A 225 g battery is strapped under a quadcopter's bottom plate, and must neither slide nor rest on screw heads. Two equal pads, one ahead of the strap and one behind, lie between plate and pack. From the plate's centre, in mm, the rear pad has these neighbours: M3 heads 5.7 across at (15, ±4), standing 1.15 proud, and at (27.5, ±10), standing 1.65 proud; key holes of 5 at (±10, ±10); strap slots that end at x = 11; and the plate's end at x = 32.5. All screws must stay within reach of a key. The strap, 1.5 thick, presses the pack on with 60 to 120 N in all, and the pack can pull sideways with 25 N. 3,000 pads a year, for outdoor use.

The pad must grip, yield a little and stand clear of the metal. I cut it from 2.5 mm EPDM strip with an adhesive back. EPDM stands weather, and a steel-rule die cuts the whole outline in one stroke.

The thickness leaves 0.85 mm over the tallest screw head and 1 mm over the strap. The pad's area is about 290 mm², so 120 N on the pair presses with about 0.2 MPa, which sinks soft rubber by only a tenth or two of a millimetre.

The outline is 19 x 24 mm, starting 13 mm from the plate's centre. A notch in its inner edge goes round both inner screw heads, and two cut corners clear the outer ones, with about 0.5 mm to spare. Full width remains between them, to resist rolling. The pad is symmetrical, so turned round it serves at the other end.

The model, in CadQuery:

```python
"""Battery pad."""

import cadquery as cq

PAD_T = 2.5
PAD_EDGE = [(19, 6.7, 1.5), (11, 6.7, 1), (11, 12, 1.5), (0, 12, 1.5), (0, 7.5, 1.5), (5.5, 7.5, 1)]


def both_sides(half):
    """Corners on one side of the x axis, and back on the other side."""
    return half + [(x, -y, r) for x, y, r in reversed(half)]


corners = both_sides(PAD_EDGE)

pad = cq.Workplane("XY").polyline([(x, y) for x, y, _ in corners]).close().extrude(PAD_T)
for x, y, r in corners:
    pad = pad.edges(cq.selectors.NearestToPointSelector((x, y, PAD_T / 2))).fillet(r)

result = pad
```
